The base of a folding film stand needs a central post on which its three leg hubs sit. Measured down from the post's top, the hubs fill the first 144 mm, all bored 34.9 mm. The top one is clamped; the lower two turn, and slide down 8 mm. A 28.575 mm column pin, 90 mm long, drops in from above, and an M8 locking stud reaches it from one side, 11 mm down. Inside, a spring pushes the lower hubs up with as much as 116 N. It acts on a 4 mm cross pin, 148.5 mm down, which sticks out both sides and moves 8 mm lower with the hubs. The spring's foot rests on a fixed 4 mm cross pin, 202.5 mm down. The floor is 276 mm below the top, and 50 mm above it must stay free. The column can bend the post with 83 N m. Rain gets in. We build 3,000 a year.

One tube can be both the hubs' axle and the column's socket. I take cold-drawn precision steel tube with a 29 mm bore, which gives the pin 0.4 mm of play, and grind the outside to 34.8 mm for the hubs. It is 210 mm long, so it ends 66 mm above the floor.

The plain section sees 83,000 / 2,142 = 39 MPa. At the 9.5 mm hole for the stud it would be about 50, still far below the yield of mild steel.

The moving pin runs in two milled slots, 5 mm wide and 14 mm long. Their lower ends stop it after exactly 8 mm. They lie just below the hubs, so the column's bending doesn't pass through them. The fixed pin presses into two 4 mm holes. Both ends are chamfered 0.8 mm outside, so that the hubs slide on easily. The open bore lets water out, and the tube is dip painted by electrocoating. An ordinary dip coat could fill the 0.05 mm that the hubs have on each side; this one is about 0.02 mm thick, and leaves them 0.06 mm of play in diameter.

The part in CadQuery (millimetres):

```python
"""Spindle. Its lower end lies on z = 0 and its top, from which the brief measures, on z = 210.
LEG_Z, BASE_TOP and SEAT_ZS are heights above the floor."""

import cadquery as cq

LEG_REACH = {"low": 403, "middle": 460, "tall": 500}
HUB_BELOW = 26
HUB_ABOVE = 22
STACK_Z = 132
HUB_H = HUB_BELOW + HUB_ABOVE
LEG_Z = {name: STACK_Z + HUB_BELOW + k * HUB_H for k, name in enumerate(LEG_REACH)}
BASE_TOP = STACK_Z + 3 * HUB_H
LEG_PULL = 8
KNOB_Z = 11
SPINDLE_D = 34.8
SPINDLE_BORE = 29
SPINDLE_Z = 66
STACK_WASHER_T = 2.5
SEAT_L = 15
SEAT_PIN_D = 4
SLOT_W = 5
SEAT_ZS = (SPINDLE_Z + SEAT_L / 2, STACK_Z - STACK_WASHER_T - SEAT_PIN_D / 2)

SPINDLE_L = BASE_TOP - SPINDLE_Z
SLOT_ZS = [SEAT_ZS[1] - SPINDLE_Z + z for z in ((SLOT_W - SEAT_PIN_D) / 2 - LEG_PULL, 1.5)]  # the centres of its ends

spindle = (
    cq.Workplane("XY")
    .circle(SPINDLE_D / 2)
    .extrude(SPINDLE_L)
    .edges("%CIRCLE")
    .chamfer(0.8)
    .faces(">Z")
    .workplane()
    .hole(SPINDLE_BORE)
)

slot = (
    cq.Workplane("YZ")
    .center(0, sum(SLOT_ZS) / 2)
    .slot2D(SLOT_ZS[1] - SLOT_ZS[0] + SLOT_W, SLOT_W, 90)
    .extrude(SPINDLE_D, both=True)
)
seat_pin_hole = (
    cq.Workplane("YZ")
    .center(0, SEAT_L / 2)
    .circle(SEAT_PIN_D / 2)
    .extrude(SPINDLE_D, both=True)
)
knob_hole = (
    cq.Workplane("YZ", origin=(-SPINDLE_D / 2, 0, LEG_Z["tall"] + KNOB_Z - SPINDLE_Z))
    .circle(9.5 / 2)
    .extrude(6)
)

result = spindle.cut(slot).cut(seat_pin_hole).cut(knob_hole)
```
